- Closes the rear window of a robot's base and carries all its outside connections. Datum: the window's centre.
- Window 118 x 128 mm, with M4 threads at (±54, ±58), in 16 mm round bosses that fill its corners, flush with the flat round it. The flat round it allows a plate of 130 x 138 mm.
- To be carried:
  - power socket, body 64 x 24 mm, screws 74 mm apart
  - signal socket, 28 x 12 mm, screws 37 mm apart
  - 15-pin D-sub on its jack posts, 33.3 mm apart
  - twin data coupler, 34 x 17 mm, screws 43 mm apart
  - two air unions, M12 thread, 14 mm hexagon
- The power, signal and data sockets are flanged and fitted from outside with M3 screws.
- Metal socket shells need a conducting seat. Plugs are pushed and pulled by hand.
- The base motor is serviced through this window.
- 400 a year, indoors.

A flat plate with accurate cutouts is laser work at this volume, with no tooling. I use 3 mm DC01: M3 screws then get six full threads in the plate itself, so the three flanged sockets need no nuts, and the plate stays flat under a plug's push. Zinc plating keeps the surface conducting under the metal shells; paint would insulate them.

The plate is 126 x 134 mm with four M4 holes, so it comes off whole, sockets and all, to open the window.

The power socket, the widest, goes on top at y = 32. The signal socket and the D-sub share the next row at x = 24 and -24, with about 7 mm between their flanges. The data coupler sits in the middle below them at y = -16. The air unions take the bottom corners at (±36, -38), where a spanner can reach them. The three flanged sockets' cutouts are 0.6 mm larger than their bodies.

The part in CadQuery (millimetres):

```python
"""Connector plate."""

import cadquery as cq

CLEARANCE = {4: 4.5}
REAR_PLATE = (126, 134)
SHEET_T = 3

# width, height and screw distance of each socket
POWER, SIGNAL = (64, 24, 74), (28, 12, 37)
DSUB_SCREWS, DSUB_CUTOUT = 33.3, (28.8, 11.4, 1)  # DA-15 to IEC 60807-3, held by its two jack posts
RJ45 = (34, 17, 43)
BASE_SOCKETS = {"Power socket": (POWER, 0, 32), "Signal socket": (SIGNAL, 24, 4), "Data coupler": (RJ45, 0, -16)}
USER_SOCKET = (-24, 4)
BASE_UNIONS = [(-36, -38), (36, -38)]
UNION_D = 12


def oblong(width, height, radius, x=0, y=0):
    """A sheet-thick rectangle with round corners."""
    return cq.Workplane("XY").center(x, y).rect(width, height).extrude(SHEET_T).edges("|Z").fillet(radius)


plate = oblong(*REAR_PLATE, 5)

# Flanged sockets
for (width, height, _), x, y in BASE_SOCKETS.values():
    plate = plate.cut(oblong(width + 0.6, height + 0.6, 1, x, y))

# The D-sub, with a slot for its jack posts
posts = cq.Workplane("XY").center(*USER_SOCKET).slot2D(DSUB_SCREWS + 3.2, 3.2).extrude(SHEET_T)
plate = plate.cut(oblong(*DSUB_CUTOUT, *USER_SOCKET).union(posts))

# Unions, fixing holes and the screws of the flanged sockets
socket_screws = [(x + k * screws / 2, y) for (_, _, screws), x, y in BASE_SOCKETS.values() for k in (-1, 1)]
holes = (
    cq.Workplane("XY")
    .pushPoints(BASE_UNIONS).circle((UNION_D + 0.4) / 2).extrude(SHEET_T)
    .pushPoints([(-54, -58), (54, -58), (54, 58), (-54, 58)]).circle(CLEARANCE[4] / 2).extrude(SHEET_T)
    .pushPoints(socket_screws).circle(3 / 2).extrude(SHEET_T)
)

result = plate.cut(holes)
```
